Design the pin that joins a small hydraulic cylinder to the flap of a sweeper's suction nozzle; a second one holds the cylinder's other end. The cylinder's fork is 20 mm wide over all, with 12.1 mm holes and a slot of 8.6 mm, and an 8 mm lug with a 12 mm hole stands in the slot. The 25 mm cylinder works up to 50 bar, so the joint sees 2.5 kN while it swings. It sits just above the road in water and grit, and must come out with hand tools. 400 pieces a year.

The load is small for the hole. In double shear, 2.5 kN puts 11 MPa on a 12 mm pin, and bending across the fork adds about 38 MPa. C45 is ample without heat treatment, and zinc plating slows the rust.

The pin is turned from bar with its head in one piece. The shank is 11.95 mm, so it slides through the 12 mm lug. A 20 mm head, 4 mm thick, stops it on one side of the fork.

On the other side a standard circlip sits in a groove of 11.5 mm diameter and 1.1 mm width. The groove starts 20.6 mm from the head, so the 20 mm fork keeps 0.6 mm of play and the clip isn't pinched. Another 3.3 mm of shank backs the clip, and a chamfer helps the pin in.

CAD program (CadQuery, mm):

```python
"""Flap pin."""

import cadquery as cq

PLAY = 0.05  # taken off a pin that runs in a reamed hole or a bush
END_PLAY = 0.6
FLAP_RAM = dict(pin=12, wide=20)
CIRCLIP = {12: (11.5, 1)}  # DIN 471: groove, thickness


def pin_outline(d, grip, head=4, collar=8):
    """Diameters and heights of a headed pin from its tip down; the head bears on z = 0."""
    tip = grip + 5
    return [(d - 2 - PLAY, tip), (d - PLAY, tip - 1), (d - PLAY, 0), (d + collar, 0), (d + collar, 0.5 - head), (d + collar - 1, -head)]


def pin_groove(d, grip):
    return CIRCLIP[d][0], grip + END_PLAY, grip + END_PLAY + 0.1 + CIRCLIP[d][1]


def spindle(outside, groove):
    """A turned piece from its diameters and heights, with circlip groove."""
    top, low = outside[0][1], outside[-1][1]
    part = (
        cq.Workplane("XZ")
        .polyline([(d / 2, z) for d, z in outside] + [(0, low), (0, top)])
        .close()
        .revolve(360, (0, 0, 0), (0, 1, 0))
    )
    ring = (
        cq.Workplane("XY", origin=(0, 0, groove[1]))
        .circle(groove[0])
        .circle(groove[0] / 2)
        .extrude(groove[2] - groove[1])
    )
    return part.cut(ring)


def pin(d, grip, head=4, collar=8):
    return spindle(pin_outline(d, grip, head, collar), pin_groove(d, grip))


result = pin(FLAP_RAM["pin"], FLAP_RAM["wide"])
```
